- End wall of the hinged guard behind a radiator. It stiffens the guard's folded wrap, takes two latches and lets air in.
- Datum: the wrap's lower front corner; x forward, z up.
- The wrap is 2 mm sheet. Its inner line runs through (0, 0), (-40, 0), (-184, 341), (-184, 644), (-60, 648) and (-2, 592).
- Latch keepers, 16 x 46 mm, are centred at (-18, 88) and (-18, 550), each with two M5 screws 32 mm apart.
- A perforated panel will be bonded behind any opening, and needs 10 mm of lap.
- Chaff, rain, vibration; opened daily.
- 150 a year.

The wrap sets the outline, so the choices left are the sheet and the opening. I use 2 mm DC01, laser-cut flat. The wall follows the wrap's outer line and covers its cut edge, where it is welded.

The window sits in the upper half, where the guard is deepest: about 129 mm wide and 278 high, with 12 mm corners. Its front edge lies 21 mm behind the guard's, which leaves the panel its lap and 11 mm more. From z = 500 up, that edge steps back to x = -54 and beyond, so that the upper keeper stands on solid sheet. The lower keeper sits well below the window.

Two millimetres are too thin for M5 threads. Four 6.4 mm holes therefore take self-clinching nuts, and a keeper can be changed from outside.

The model, in CadQuery:

```python
"""Right guard side. x is forward and z up, but the origin is the machine's: the wrap's lower front corner, (0, 0) in the brief, lies here at x = -782, z = 612."""

import cadquery as cq

Z = cq.Vector(0, 0, 1)
CLINCH_HOLE = 6.4  # for M5 self-clinching nuts
SKIN_T = 2
LATCH_REACH = 100
LATCH_SCREWS = 16
GUARD_LINE = [(-782, 612), (-822, 612), (-966, 953), (-966, 1256), (-842, 1260), (-784, 1204)]
GUARD_FITTINGS_Z = (700, 1162)
GUARD_LATCH_X = -700
GUARD_BEND_R = 3
VENT_R = 12
GUARD_SIDE_VENT = [(-932, 1228), (-922, 950), (-803, 952), (-803, 1112), (-836, 1144), (-838, 1226)]


def beside(points, t):
    """The far face of a sheet of thickness t that lies to the left of a line and is bent at its corners."""
    line = [cq.Vector(*p) for p in points]
    ways = [(b - a).normalized() for a, b in zip(line, line[1:])]
    far = []
    for point, before, after in zip(line, [ways[0], *ways], [*ways, ways[-1]]):
        other = point + Z.cross(before + after) * (t / (1 + before.dot(after)))
        far.append((other.x, other.y))
    return far


def latch_screws(x, heights):
    return [(x, z + dz) for z in heights for dz in (-LATCH_SCREWS, LATCH_SCREWS)]


vent = (
    cq.Workplane("XZ")
    .polyline(GUARD_SIDE_VENT)
    .close()
    .extrude(SKIN_T, both=True)
    .edges("|Y")
    .fillet(VENT_R)
)

screws = (
    cq.Workplane("XZ")
    .pushPoints(latch_screws(GUARD_LATCH_X - LATCH_REACH, GUARD_FITTINGS_Z))
    .circle(CLINCH_HOLE / 2)
    .extrude(SKIN_T, both=True)
)

side = (
    cq.Workplane("XZ")
    .polyline(beside(GUARD_LINE, SKIN_T))
    .close()
    .extrude(SKIN_T / 2, both=True)
    # the corners at the wrap's bends; its two free ends stay sharp
    .edges("|Y")
    .filter(lambda e: e.Center().x < -800)
    .fillet(GUARD_BEND_R + SKIN_T)
    .cut(vent)
    .cut(screws)
)

result = side
```
